- Anchors the four sheaths of the pull wires that bend a medical scope, and lets a fitter set the tension of each wire.
- It stands upright across a plastic case that is 53.2 mm wide inside, with 9.4 mm between floor and lid.
- Datum: case centreline, 4.4 mm above the floor. The wires cross at this height, at 11.5 and 23.5 mm on either side.
- Each wire runs through a hollow M3 adjusting screw that carries its sheath. A sheath pushes with up to 23 N.
- Two ribs in the case support the bar from behind, from 14 to 21 mm on each side.
- Two tabs under the lid stand in front of the bar, from 16 to 19 mm on each side. Between tabs and ribs there is 4.3 mm.
- Camera and lamp leads pass near the middle in a rubber bush for a 5 mm hole.
- 20 a year with new machines; a scope serves one patient only, so each further patient takes another bar.

Fine threads under steady load would creep in the plastic case, so they get a metal bar of their own. Aluminium 6061, 4 mm thick, gives each M3 screw eight turns of thread.

The bar is milled to 52.8 x 9.3 mm with 1 mm corners, which drops into the case with 0.2 mm at each end and 0.1 mm under the lid. It needs no screws, because the sheaths press it against the ribs, and the lid's tabs keep it there when the wires are slack or when one outer sheath alone would tip it. Each thread lies 2.5 mm outside a rib, so 23 N bends the bar with only 58 N mm, about 2 MPa in the full section and 5 MPa at the 5 mm hole, where 4.3 mm of the height is left.

All four threads lie in one row at wire height, and the wires run straight through their screws. A 5 mm hole, 0.5 mm above that row, takes the bush for the leads. The bar is tumbled to remove burrs that could cut the leads.

The part in CadQuery (millimetres):

```python
"""Tension bar, drawn lying on the face that meets the ribs: x runs across the case, y up, z away from the ribs.
The origin is the datum of the brief, on that face."""

import cadquery as cq

STEER_X = 17.5
TOP_COVER = (330, 626, 82, 63, 2, 9.8)
FACE_Z = TOP_COVER[3]
SCOPE_Z = FACE_Z + 14  # the underside of the lid, level with the scope's axis
MODULE_FLOOR = 4.5
MODULE_Z = FACE_Z + 0.1
DRUM_D = 12
WIRE_Z = SCOPE_Z - 5
TENSION_T = 4
TENSION_W = 53.6
TENSION_WAY = 5
WIRE_X = [x + side * DRUM_D / 2 for x in (-STEER_X, STEER_X) for side in (-1, 1)]

TENSION_BUSH = (0, 0.5)

y0 = MODULE_Z + MODULE_FLOOR - WIRE_Z
y1 = SCOPE_Z - WIRE_Z - 0.1

bar = (
    cq.Workplane("XY")
    .moveTo(0, (y0 + y1) / 2)
    .rect(TENSION_W - 0.8, y1 - y0)
    .extrude(TENSION_T)
    .edges("|Z")
    .fillet(1)
    .faces(">Z")
    .workplane(origin=(0, 0, 0))
    .pushPoints([(x, 0) for x in WIRE_X])
    .hole(3)
    .faces(">Z")
    .workplane(origin=(0, 0, 0))
    .pushPoints([TENSION_BUSH])
    .hole(TENSION_WAY)
)

result = bar
```
